Background: a light finger guard hangs like a pendulum from the shaft on which a robot's head tilts. This part is its bearing.

- The shaft is 18 mm in diameter and smooth over 77 mm, between two arms that turn with it.
- The guard's arm is an 8 mm thick ABS plate with a 24 mm eye. It hangs at the middle of that length, must not turn or slide on this part, and must sit square.
- The guard's skin is 174 mm from the shaft's axis and should wander sideways by no more than about 2 mm.
- It must swing freely by its own weight, through 15 degrees, without grease.
- Load: the weight of the guard only.
- 300 a year, indoors.

Free swing matters more here than a close fit, and length can make up for looseness. The sleeve fills the space between the arms, 76.5 mm of 77, so it needs no other stop along the shaft. Its 18.5 mm bore has 0.5 mm of play. Over that length it can cock by 0.37 degrees, which moves the guard's skin by 1.1 mm.

ABS bonds well to the ABS arm and is strong enough for a pendulum's weight. At 300 a year it is turned and drilled from bar, with no tool to pay for.

One side is 27 mm across and the other 23.9. The arm's eye slides over the smaller side with a glue gap of 0.05 mm all round. It meets the shoulder 4 mm off the middle, which centres the 8 mm plate and holds it square while the bond sets. The thinner wall is still 2.7 mm.

CAD program (CadQuery, mm):

```python
"""Shutter sleeve."""

import cadquery as cq

LEAD = 0.4  # lead-in chamfer of seats and spigots
BOND = 0.1
TILT_SHOULDER, SLEEVE_D, SLEEVE_PLAY = 18, 24, 0.5  # the shutter hangs on the shaft
SHUTTER_ARM = 8
TILT_ARM_X = 38.5

SLEEVE_END = TILT_ARM_X - SLEEVE_PLAY / 2


def make_shutter_sleeve():
    collar_r = (SLEEVE_D + 3) / 2
    spigot_r = (SLEEVE_D - BOND) / 2
    bore_r = (TILT_SHOULDER + SLEEVE_PLAY) / 2
    shoulder_z = -SHUTTER_ARM / 2
    return (
        cq.Workplane("XZ")
        .polyline([
            (collar_r - LEAD, -SLEEVE_END),
            (collar_r, -SLEEVE_END + LEAD),
            (collar_r, shoulder_z - LEAD),
            (collar_r - LEAD, shoulder_z),
            (spigot_r, shoulder_z),
            (spigot_r, SLEEVE_END - LEAD),
            (spigot_r - LEAD, SLEEVE_END),
            # the bore, with a lead-in at both mouths
            (bore_r + LEAD, SLEEVE_END),
            (bore_r, SLEEVE_END - LEAD),
            (bore_r, -SLEEVE_END + LEAD),
            (bore_r + LEAD, -SLEEVE_END),
        ])
        .close()
        .revolve(360, (0, 0, 0), (0, 1, 0))
    )


result = make_shutter_sleeve()
```
